The nose joins both front swing arms of a robot mower to its tub, and cables pass through it. We need 300 a year, for wet outdoor use.

Datum: x from the machine's middle, y rearward from the front steering axes, z from the ground.
- Above: top plate, underside at z 323.2.
- Front plate at y −84.3, rear plate at y 115. Both reach down to z 174.
- Four arm ears, 6.35 thick, stand on its sides at x ±96, centred on y ±36.8, from z 192 to 316. Each brings up to 3.4 kN sideways and 2.8 kN up or down.
- A gusset meets each side at y 52.
- Grommets in both sides: 25 mm at y 0, z 210, and 20 mm at y −56, z 285. One of 20 mm in the underside at x 0, y −60.
- A hand must reach the plugs from below. A 142 × 106 cover closes that opening, with M5 screws at x ±63, y −20 and 50.

The ears pull and push on two side walls, and these need a floor between them and the top plate above to form a closed box that resists twist. A single U of 5052-H32 gives both walls and the floor with two bends. Three separate plates would need two more long welds.

The sheet is 4.76 mm thick, which gives the cover's M5 screws almost six turns of thread without nuts. The inside bend radius is 6 mm. The U is 199 mm long and fills the space between the end plates. Its underside lies at z 178, 4 mm above their lower edges, which leaves a ledge for the weld.

The hand hole is 110 × 90 mm with 20 mm corners. It leaves about 7 mm of metal beside each thread and 20 mm in front, up to the cable hole. All openings are laser cut in the flat, and the threads are tapped. The nose is powder coated with the welded frame.

The model, in FreeCAD:

```python
"""Nose."""

import FreeCAD as App
import Part
from FreeCAD import Vector

SIDES = (1, -1)  # left, right
T_SHEET = 3.04
T_PLATE = 4.76
T_THICK = 6.35
DECK_Z = 328
TUB_FRONT = 118
TUB_TOP = DECK_Z - T_PLATE
NOSE_X = 96
NOSE_FRONT = -97 + T_THICK
NOSE_LOW = 178
HAND_HOLE, NOSE_COVER_SCREWS = (0, 15, 110, 90), [(s * 63, y) for s in SIDES for y in (-20, 50)]
NOSE_LEAD = (0, 210)
LAMP_LEAD = (-56, 285)
BUMPER_LEAD = (0, -60)
GROMMET_D = 20
WIDE_GROMMET = 25

NOSE_START = NOSE_FRONT + T_THICK
NOSE_END = TUB_FRONT - T_SHEET
NOSE_BEND = 6


def trough(half_width, start, end, low, top, radius):
    """A block about the middle with its two long lower edges rounded."""
    block = Part.makeBox(2 * half_width, end - start, top - low, Vector(-half_width, start, low))
    edges = [e for e in block.Edges if e.CenterOfMass.z < low + 1 and abs(e.CenterOfMass.x) > 1]
    return block.makeFillet(radius, edges)


def cross_hole(d, at):
    """A drill through both sides at this (y, z)."""
    return Part.makeCylinder(d / 2, 2 * (NOSE_X + 1), Vector(-NOSE_X - 1, *at), Vector(1, 0, 0))


def floor_hole(d, at):
    """A drill through the floor at this (x, y)."""
    return Part.makeCylinder(d / 2, T_PLATE + 2, Vector(*at, NOSE_LOW - 1))


nose = trough(NOSE_X, NOSE_START, NOSE_END, NOSE_LOW, TUB_TOP, NOSE_BEND + T_PLATE)
nose = nose.cut(trough(NOSE_X - T_PLATE, NOSE_START - 1, NOSE_END + 1, NOSE_LOW + T_PLATE, TUB_TOP + 1, NOSE_BEND))

x, y, width, length = HAND_HOLE
hand_hole = Part.makeBox(width, length, T_PLATE + 2, Vector(x - width / 2, y - length / 2, NOSE_LOW - 1))
uprights = [e for e in hand_hole.Edges if abs(e.CenterOfMass.z - (NOSE_LOW + T_PLATE / 2)) < 0.1]
hand_hole = hand_hole.makeFillet(20, uprights)

holes = [
    cross_hole(WIDE_GROMMET, NOSE_LEAD),
    cross_hole(GROMMET_D, LAMP_LEAD),
    floor_hole(GROMMET_D, BUMPER_LEAD),
    hand_hole,
]
holes += [floor_hole(5, p) for p in NOSE_COVER_SCREWS]
for hole in holes:
    nose = nose.cut(hole)

result = nose
Part.show(result)
```
